- Joins the two halves of an electronics box's front from behind, where they meet in the middle.
- Datum: middle of the joint, x sideways, z up.
- The half-panels are 2 mm sheet with a 1 mm gap between them at x = 0. Each has 4.5 mm holes at z = ±33.5, 8 mm from the middle, for M4 screws from outside.
- Their other ends are fixed 131.5 mm away, so the joint has no other support.
- Floor and lid of the box close the space at z = ±42.
- The splice must lie flat against both panels. One half comes off for service while the splice stays on the other.
- Load: a hand pushing plugs in, about 50 N. Indoors.
- 180 a year.

Without a splice, each half-panel would stick out more than 130 mm from its fixed end and give way when a plug is pushed in. A flat strip over the joint makes the two halves act as one.

Nobody can hold nuts inside a closed box, so the strip carries four self-clinching M4 nuts. Their shanks are 0.9 mm long and end inside the 2 mm sheet. The face toward the panels stays flat.

The strip is 32 mm wide, which leaves over 5 mm of metal beside each 5.4 mm nut hole. At 83 mm high it clears floor and lid by 0.5 mm each. DC01 is soft enough for the nuts to clinch well. The blank is laser-cut, the nut holes are drilled, and it is tumbled and powder-coated. The nuts are pressed in before the coat and masked: 0.06 to 0.1 mm of powder on the wall would narrow the holes to 5.2 to 5.3 mm, too tight for the shanks.

The model, in build123d:

```python
"""Panel splice. Joins the two front panels from behind.

Drawn lying flat round the middle of the joint: y here is the brief's z. The nuts sit on the face at z = 0; the face at z = 2 meets the panels.
"""

import math
from itertools import product as pairs
from build123d import *

HANDS = (1, -1)
SHEET = 2
BOX_Z = (96, 180)
BOX_MID_Z = sum(BOX_Z) / 2
PANEL_SCREW_X, PANEL_SCREW_Z = (8, 131.5), (104.5, 171.5)


def sin(degrees):
    return math.sin(math.radians(degrees))


def tan(degrees):
    return math.tan(math.radians(degrees))


def both(points):
    """Points and their mirror images in x."""
    return [(hand * p[0], *p[1:]) for p in points for hand in HANDS]


class Outline(BaseSketchObject):
    """A polygon through (x, y) corners; (x, y, r) rounds that corner."""

    def __init__(self, *corners, mode=Mode.ADD):
        points = [Vector(c[0], c[1]) for c in corners]
        ends = []
        for k, (p, c) in enumerate(zip(points, corners)):
            back, on = (points[k - 1] - p).normalized(), (points[(k + 1) % len(points)] - p).normalized()
            r, half = c[2] if len(c) > 2 else 0, back.get_angle(on) / 2
            ends.append((p + back * r / tan(half), p + (back + on).normalized() * (r / sin(half) - r), p + on * r / tan(half)) if r else (p, None, p))
        edges = []
        for before, (start, middle, end) in zip([ends[-1], *ends], ends):
            if (start - before[2]).length > 1e-6:
                edges.append(Edge.make_line(before[2], start))
            if middle is not None:
                edges.append(Edge.make_three_point_arc(start, middle, end))
        face = Face(Wire(edges))
        super().__init__(face if face.normal_at().Z > 0 else -face, 0, None, mode)


def holes(points, d):
    with Locations(*points):
        Circle(d / 2, mode=Mode.SUBTRACT)


def about(*origin):
    """The plane in which a flat piece is drawn in the machine's sizes, round an origin of its own."""
    return Plane.XY.shift_origin((-origin[0], -origin[1], 0))


PANEL_PLANE = about(0, BOX_MID_Z)
PANEL_SCREWS = tuple(pairs(PANEL_SCREW_X, PANEL_SCREW_Z))


def panel_outline(left, right):
    low, high = BOX_Z[0] + 0.5, BOX_Z[1] - 0.5
    Outline((left, low, 1.5), (right, low, 1.5), (right, high, 1.5), (left, high, 1.5))


CLINCH_NUT = {3: (6.3, 1.5, 4.2), 4: (7.9, 2, 5.4)}  # body, height, hole in the sheet

with BuildPart() as splice:
    with BuildSketch(PANEL_PLANE):
        panel_outline(-2 * PANEL_SCREW_X[0], 2 * PANEL_SCREW_X[0])
        holes(both(PANEL_SCREWS[:2]), CLINCH_NUT[4][2])
    extrude(amount=SHEET)

result = splice.part
```
